We need a durable thread for the pole clamp of a survey tripod. A steel M10 x 1.5 screw is turned by hand in it, often wet and gritty, with up to 2 N m. The pole then pushes the screw back outwards with 1,000 N.

The piece sits in a 13.0 mm hole through a 14 mm aluminium wall. Take the wall's pole-side face as datum. On that side a recess 21.5 mm wide leaves 2 mm of depth before it gets in the way of the opened clamp. A 12 mm washer on the screw's tip stops against the piece there. On the outer side the knob's hub comes down on the wall, so nothing may stand out. It must neither turn nor creep out. 1,500 a year.

A steel screw worked with grit would soon wear a thread cut straight into aluminium, so the thread gets its own piece in free-machining brass, C360, turned from bar.

The thrust points outwards, so the flange goes on the pole side, where every tightening seats it harder. At 15 mm across it bears on 44 mm² of wall, which is 23 MPa at 1,000 N. It also gives the 12 mm washer's rim a flat ring to stop on. Its 1.5 mm thickness stays within the 2 mm allowed.

The shank is 13.04 mm, a light press in the hole, with a knurl against turning and a 0.4 mm chamfer to lead it in. It is 14 mm long and ends flush with the outer face. The thread runs right through, 15.5 mm or ten turns.

The part in CadQuery (millimetres):

```python
"""Thread bush."""

import cadquery as cq

head_flat = 42
recess_x = 28
clamp_d = 10
insert_d, insert_press, insert_lead, flange_d, flange_t = 13, 0.04, 0.4, 15, 1.5

# Its shank is knurled against turning in the head and drawn plain
bush = (
    cq.Workplane("XY")
    .circle((insert_d + insert_press) / 2)
    .extrude(head_flat - recess_x)
    .faces(">Z")
    .edges()
    .chamfer(insert_lead)
    .union(cq.Workplane("XY").circle(flange_d / 2).extrude(-flange_t))
    .faces(">Z")
    .workplane(origin=(0, 0, 0))
    .hole(clamp_d)
)

result = bush
```
